Passes a hand-turned switch spindle through a transformer's cover and locates its five positions. Heights count from the cover's top.

- Cover: 6.35 mm thick, hole 61 mm. A nut and a weather cap, both M60 × 1.5, fit from above.
- Gasket under the cover: 69 to 82 mm diameter, to be squeezed from 4 to 3.2 mm.
- A 6.35 mm pin in the cover, 45.5 mm off the axis, reaches down 17 mm and stops rotation.
- Spindle: 15.9 mm, with O-rings at 10 and 30 mm that need a 16 mm bore.
- Handle: rests at 61 mm. Its 4 mm pin, 22.5 mm off the axis, reaches 14 mm down, or 4 mm when lifted. Positions are 13° apart, the middle one opposite the cover's pin; the end ones are stops, also when lifted. Hand torque 7 N·m.
- Rotor hub, 30 mm with a 2 mm bevel at its top, runs against a face at −21 mm. Air there must escape.
- An epoxy base with a 32 mm bore is cast on below −18.5 mm.
- Earth connection: M5, opposite the cover's pin.
- 300 a year.

Nearly every interface is round about one axis, so the gland is turned from aluminium bar; 300 a year would not repay a die.

The 60 mm neck is threaded for nut and cap. Below it a 68 mm shoulder meets the cover's underside and stands 3.2 mm above the flange, so a tight nut cannot crush the gasket. The flange is 101 mm wide and 9 mm thick, with a hole for the locating pin and a flat with the M5 thread for earthing. A 48 mm spigot with a rounded rim goes into the epoxy. On a smooth one, only the epoxy's grip would keep the base from turning or pulling off, so a diamond knurl of 1 mm pitch is rolled on the 9 mm between flange and rounded rim before casting. The program draws the knurl plain, at the diameter turned for it.

Five 4.1 mm holes take the handle's pin. An arc 4.5 mm deep joins them, so the lifted pin still meets its ends. There, 7 N·m is 311 N on 4 × 4 mm, or 19 MPa. Only 1 mm of metal is left between holes.

Both mouths of the bore are flared to lead the O-rings in. Two 4 mm passages let air out from above the hub.

CAD program (OpenSCAD, mm):

```openscad
// Tap gland. Passes the cover. The handle's pin drops into one of five holes; lifted, it still runs in the arc, whose ends are the stops.

$fn = 96;
eps = 0.01;

FINE = 1.5;  // pitch of the fittings' threads
RELIEF_DEPTH = 0.8;
M6_RUN_OUT = 1.7;  // the core hole's depth under the thread
EDGE = 0.5;
MOUTH = 0.25;  // chamfer beyond an inside thread
DRILL_POINT = 0.3;  // its height, in diameters
SQUEEZE = 0.8;  // flat rubber is drawn at its free thickness and sits at this share of it
SEAT_GASKET = 4;
SEAT = SEAT_GASKET * SQUEEZE;
COVER_T = 6.35;
TAP_NECK = 60;
TAP_NECK_TOP = 61;
TAP_SHOULDER_D = 68;
TAP_FLANGE_D = 101;
TAP_FLANGE_T = 9;
TAP_FLANGE_TOP = -COVER_T - SEAT;
TAP_KEY_R = 45.5;
TAP_KEY_HOLE = 6.6;
TAP_SPIGOT_D = 48;  // as turned; a diamond knurl of 1 mm pitch, drawn plain, is rolled on it from the flange to the rounded rim
TAP_SPIGOT_FOOT = -30;
TAP_THRUST_Z = -21;
TAP_WELL_D = 37;
TAP_SPIGOT_ROUND = 2.5;  // the spigot's rounded rim lies wholly in the epoxy
TAP_BASE_TOP = TAP_FLANGE_TOP - TAP_FLANGE_T;
TAP_FLANGE_Z = TAP_FLANGE_TOP - TAP_FLANGE_T / 2;
// up from the roof of the base's bore, and out through the flange
TAP_VENTS = 2;
TAP_VENT_D = 4;
TAP_VENT_R = 14;
TAP_VENT_RISE = TAP_FLANGE_Z + TAP_VENT_D / 2 + 1 - TAP_THRUST_Z;
TAP_VENT_RUN = TAP_FLANGE_D / 2 - TAP_VENT_R - EDGE;
TAPS = 5;
TAP_STEP = 13;
TAP_SWING = (TAPS - 1) * TAP_STEP / 2;
GLAND_FLAT = 49;
GLAND_SCREW = 5;
GLAND_SCREW_L = 10;
GLAND_CORE = 4.2;
SPINDLE_D = 16;
SPINDLE_LEAD = [1, 3, 2];  // the O-rings' lead-in at both mouths of the gland, 18 degrees to ISO 3601-2: width, depth, blend into the bore
HANDLE_LIFT = 10;
INDEX_R = 22.5;
INDEX_PIN = 4;
INDEX_REACH = 14;
INDEX_HOLE = INDEX_PIN + 0.1;
INDEX_DEPTH = INDEX_REACH + 1;
ARC_W = INDEX_PIN + 0.2;
ARC_DEPTH = INDEX_REACH - HANDLE_LIFT + 0.5;
TICK_R = [22, 25.5];
TICK_W = 1.2;
TICK_DEPTH = 0.3;

function unit(v) = v / norm(v);

// Points along an arc, both ends included.
function arc(centre, r, from, sweep, step = 7.5) =
    let (n = ceil(abs(sweep) / step))
    [for (i = [0:n]) let (a = from + sweep * i / n) centre + r * [cos(a), sin(a)]];

// The arc that rounds corner b between its neighbours a and c.
function rounded(a, b, c, r) =
    let (u = unit(a - b), v = unit(c - b),
         half = acos(u * v) / 2,
         centre = b + unit(u + v) * r / sin(half),
         start = b + u * r / tan(half) - centre)
    arc(centre, r, atan2(start[1], start[0]), -sign(cross(u, v)) * (180 - 2 * half));

// An outline through corners (u, v); a third number rounds that corner.
module outline(corners) {
    n = len(corners);
    p = [for (c = corners) [c[0], c[1]]];
    polygon([for (i = [0:n - 1])
        each len(corners[i]) == 3
            ? rounded(p[(i + n - 1) % n], p[i], p[(i + 1) % n], corners[i][2])
            : [p[i]]]);
}

// A round piece through corners (r, z).
module turned(corners) {
    rotate_extrude() outline(corners);
}

// A blind hole from z = 0 downward, with the drill's point.
module drilled(d, depth) {
    turned([[0, eps], [d / 2, eps], [d / 2, -depth], [0, -depth - DRILL_POINT * d]]);
}

// A blind hole from z = 0 downward: countersink, thread, and the core hole under it.
module tapped(depth, m, core, run_out = M6_RUN_OUT) {
    r = m / 2;
    floor_z = -depth - run_out;
    turned([[0, eps], [r + MOUTH + eps, eps], [r, -MOUTH], [r, -depth],
            [core / 2, -depth], [core / 2, floor_z], [0, floor_z - DRILL_POINT * core]]);
}

module index_arc() {
    from = -90 - TAP_SWING;
    to = -90 + TAP_SWING;
    cap = 7.5;
    polygon(concat(
        arc([0, 0], INDEX_R + ARC_W / 2, from, to - from, 2),
        arc(INDEX_R * [cos(to), sin(to)], ARC_W / 2, to + cap, 180 - 2 * cap),
        arc([0, 0], INDEX_R - ARC_W / 2, to, from - to, 2),
        arc(INDEX_R * [cos(from), sin(from)], ARC_W / 2, from + 180 + cap, 180 - 2 * cap)));
}

bore = SPINDLE_D / 2;
neck = TAP_NECK / 2;
shoulder = TAP_SHOULDER_D / 2;
flange = TAP_FLANGE_D / 2;
spigot = TAP_SPIGOT_D / 2;
well = TAP_WELL_D / 2;
lead = RELIEF_DEPTH * FINE;
flare = SPINDLE_LEAD[0];
depth = SPINDLE_LEAD[1];
blend = SPINDLE_LEAD[2];

difference() {
    turned([[bore + flare, TAP_THRUST_Z], [well, TAP_THRUST_Z],
            [well, TAP_SPIGOT_FOOT, TAP_SPIGOT_ROUND], [spigot, TAP_SPIGOT_FOOT, TAP_SPIGOT_ROUND],
            [spigot, TAP_BASE_TOP], [flange, TAP_BASE_TOP, 1.5],
            [flange, TAP_FLANGE_TOP - EDGE], [flange - EDGE, TAP_FLANGE_TOP],
            [shoulder, TAP_FLANGE_TOP], [shoulder, -COVER_T], [neck, -COVER_T],
            [neck, TAP_NECK_TOP - lead], [neck - lead, TAP_NECK_TOP],
            [bore + flare, TAP_NECK_TOP], [bore, TAP_NECK_TOP - depth, blend],
            [bore, TAP_THRUST_Z + depth, blend]], $fn = 144);

    translate([0, 0, TAP_NECK_TOP - ARC_DEPTH])
        linear_extrude(ARC_DEPTH + eps) index_arc();

    for (i = [0:TAPS - 1])
        rotate([0, 0, -90 - TAP_SWING + i * TAP_STEP])
            translate([INDEX_R, 0, TAP_NECK_TOP]) drilled(INDEX_HOLE, INDEX_DEPTH);

    // the handle points at the tap in use
    for (i = [0:TAPS - 1])
        rotate([0, 0, 90 - TAP_SWING + i * TAP_STEP])
            translate([0, 0, TAP_NECK_TOP - TICK_DEPTH])
                linear_extrude(TICK_DEPTH + eps)
                    hull() for (r = TICK_R) translate([r, 0]) circle(d = TICK_W);

    translate([0, TAP_KEY_R, TAP_BASE_TOP - 1])
        cylinder(d = TAP_KEY_HOLE, h = TAP_FLANGE_T + 2);

    for (i = [0:TAP_VENTS - 1])
        rotate([0, 0, i * 360 / TAP_VENTS]) {
            translate([TAP_VENT_R, 0, TAP_THRUST_Z])
                rotate([180, 0, 0]) drilled(TAP_VENT_D, TAP_VENT_RISE);
            translate([flange, 0, TAP_FLANGE_Z])
                rotate([0, 90, 0]) drilled(TAP_VENT_D, TAP_VENT_RUN);
        }

    translate([-flange, -GLAND_FLAT - 10, TAP_BASE_TOP - 1])
        cube([2 * flange, 10, TAP_FLANGE_T + 2]);

    translate([0, -GLAND_FLAT, TAP_FLANGE_Z])
        rotate([90, 0, 0]) tapped(GLAND_SCREW_L, GLAND_SCREW, GLAND_CORE);
}
```
